Seven indicator lamps sit on a circuit board deep inside a metal housing. Bring their light to the housing's face.

- Datum: the board's upper face, midway along the row of lamps.
- The lamps are low surface-mounted types in one straight row at 9.5 mm pitch.
- On the same line, at ±42 mm, the board has holes over M3 threaded standoffs. Screws there may also hold this part.
- The housing's outer face is 32.9 mm above the board. It has a 4.5 mm hole over each lamp.
- The housing is lifted straight off for service and must find its way back over the part.
- Dry and warm; no load but its own weight.
- One a unit, 600 units a year.

Seven separate rods would mean seven things to align, so I join them: a bar 94 × 8 × 2.4 mm with a post over each lamp. Clear polycarbonate carries the light and stands the warmth. It is injection moulded, because sawing and polishing seven posts for each unit would, over the years, cost more in labour than a simple two-part tool costs.

Two feet, 7 mm across and 2.4 mm high, lift the bar over the lamps. Each has a 3.4 mm hole, so the M3 screws that hold the board there hold the pipe too.

The posts rise 28.1 mm from the bar and end level with the housing's face: 2.4 + 2.4 + 28.1 = 32.9 mm. They are 3.5 mm at the root and taper by 0.6° a side, so that they leave the mould, to about 2.9 mm at the tip. In a 4.5 mm hole that leaves 0.8 mm all round, enough for the housing to drop back on without catching.

The part in CadQuery (millimetres):

```python
"""Light pipe.

The origin is midway along the bar's underside, 2.4 mm above the board's upper face.
The row of lamps runs along y, and z points to the housing's face.
"""

import cadquery as cq

CLEAR = {3: 3.4, 4: 4.5, 5: 5.5, 6: 6.6}
HOUSING_D = 42.5
BOARD = (130, 100, 1.6)
BOARD_HOLES = (120, 84)
STANDOFF_H = 8
LAMPS = 7
LAMP_PITCH = 9.5
PIPE_D, PIPE_BAR, PIPE_FOOT, PIPE_DRAFT = 3.5, (8, 94, 2.4), 2.4, 0.6

width, length, thick = PIPE_BAR
bar = cq.Workplane("XY").slot2D(length, width, 90).extrude(thick)
pipes = (
    cq.Workplane("XY", origin=(0, 0, thick))
    .rarray(1, LAMP_PITCH, 1, LAMPS)
    .circle(PIPE_D / 2)
    .extrude(HOUSING_D - STANDOFF_H - BOARD[2] - PIPE_FOOT - thick, taper=PIPE_DRAFT)
)
feet = (
    cq.Workplane("XY")
    .rarray(1, BOARD_HOLES[1], 1, 2)
    .circle(width / 2 - 0.5)
    .extrude(-PIPE_FOOT)
)
pipe = (
    bar.union(pipes)
    .union(feet)
    .copyWorkplane(cq.Workplane("XY", origin=(0, 0, thick)))
    .rarray(1, BOARD_HOLES[1], 1, 2)
    .hole(CLEAR[3])
)

result = pipe
```
